A thumb switch on the side of a hose reel moves a hidden catch in or out of the latch's way. Datum: the pivot, on the plate's outer face; y up.

- The plate is 3 mm thick. It has an 8.3 mm pivot hole and an 8.3 mm wide arc slot, 23.3 mm from the pivot, which allows 24° of swing and stops it at both ends.
- The catch lies behind the plate. Its pivot bore is 8.15 mm, with a floor 5.8 mm behind the plate's face and a 4.6 mm screw hole through it.
- The catch is driven through an 8.2 mm hole, 3.1 mm deep from that same level, at x 4, y −23.
- When latched, the catch presses the drive against the slot's end with 66 N.
- Worked by a gloved thumb, in a dusty workshop.
- 4,000 are needed each year.

Acetal suits a part that turns in a plastic hole and is pushed by hand. It is injection moulded, parted at the face that lies on the plate.

Two pins, 8 mm across, stand on the back. The pivot pin is 5.8 mm long and ends on the catch's floor, with a 3.4 mm pilot for a 4.2 mm tapping screw that holds the catch. The second pin, 8.8 mm long, passes through the slot into the catch. It both drives the catch and meets the slot's ends.

The 66 N acts about 5.8 mm from the slot's middle: 383 Nmm on a hollow 8 mm pin, or 8 MPa. That is low for acetal.

The body is a rounded wedge, 7 mm high, hollowed from the front to a 3 mm floor so that it cools evenly. A thumb rib stands 4 mm above it, enough for a glove to push sideways. The rib's outer end runs into the rim. A rib 2 mm shorter would stop short of it and leave a slit 4 mm deep, about 1 mm wide at the top and only 0.4 mm at the floor, where the mould's steel would be too thin to last.

The model, in CadQuery:

```python
"""Mode switch. z = 0 lies on the plate, at the pivot."""

from math import radians, tan
import cadquery as cq

WALL = 3
SWITCH_L, SWITCH_W, SWITCH_H, SWITCH_PIN = 40, 34, 7, 8
PEG_AT, PIN_L = (4, -23), 5.8  # the peg drives the catch behind the plate


def post(d, z0, z1, at=(0, 0), draft=0.6):
    """A round boss or cored hole, d across at z0, that narrows toward z1."""
    height = abs(z1 - z0)
    direction = cq.Vector(0, 0, 1 if z1 > z0 else -1)
    cone = cq.Solid.makeCone(d / 2, d / 2 - height * tan(radians(draft)), height, cq.Vector(*at, z0), direction)
    return cq.Workplane(obj=cone)


def web(points, angle, thick):
    """A radial rib with an outline of (radius, z), drafted from its first point's level."""
    sides = [
        [cq.Vector(r, way * (thick / 2 - abs(z - points[0][1]) * tan(radians(0.6))), z) for r, z in points]
        for way in (-1, 1)
    ]
    rib = cq.Solid.makeLoft([cq.Wire.makePolygon(side, close=True) for side in sides], True)
    return cq.Workplane(obj=rib).rotate((0, 0, 0), (0, 0, 1), angle)


wedge = [(0, 0), (-6, 6 - SWITCH_L), (SWITCH_W - 16, 13 - SWITCH_L)]
pocket = (
    cq.Workplane("XY", origin=(0, 0, SWITCH_H))
    .polyline(wedge)
    .close()
    .offset2D(3.3)
    .extrude(WALL - SWITCH_H, taper=2)
)
thumb_rib = web(  # its outer end runs into the rim
    [(2, 1), (SWITCH_L - 4, 1), (SWITCH_L - 5, SWITCH_H + 4), (20, SWITCH_H + 4), (2, SWITCH_H - 1)], -78, 3
)

result = (
    cq.Workplane("XY")
    .polyline(wedge)
    .close()
    .offset2D(6)
    .extrude(SWITCH_H, taper=2)
    .cut(pocket)
    .union(post(9, 1, SWITCH_H + 0.5))
    .union(thumb_rib)
    .union(post(SWITCH_PIN, 0, -PIN_L))
    .cut(post(3.4, -PIN_L, SWITCH_H + 1))
    .union(post(SWITCH_PIN, 0, -PIN_L - WALL, at=PEG_AT))
    .cut(post(3.4, -PIN_L - WALL, 0.5, at=PEG_AT))
)
```
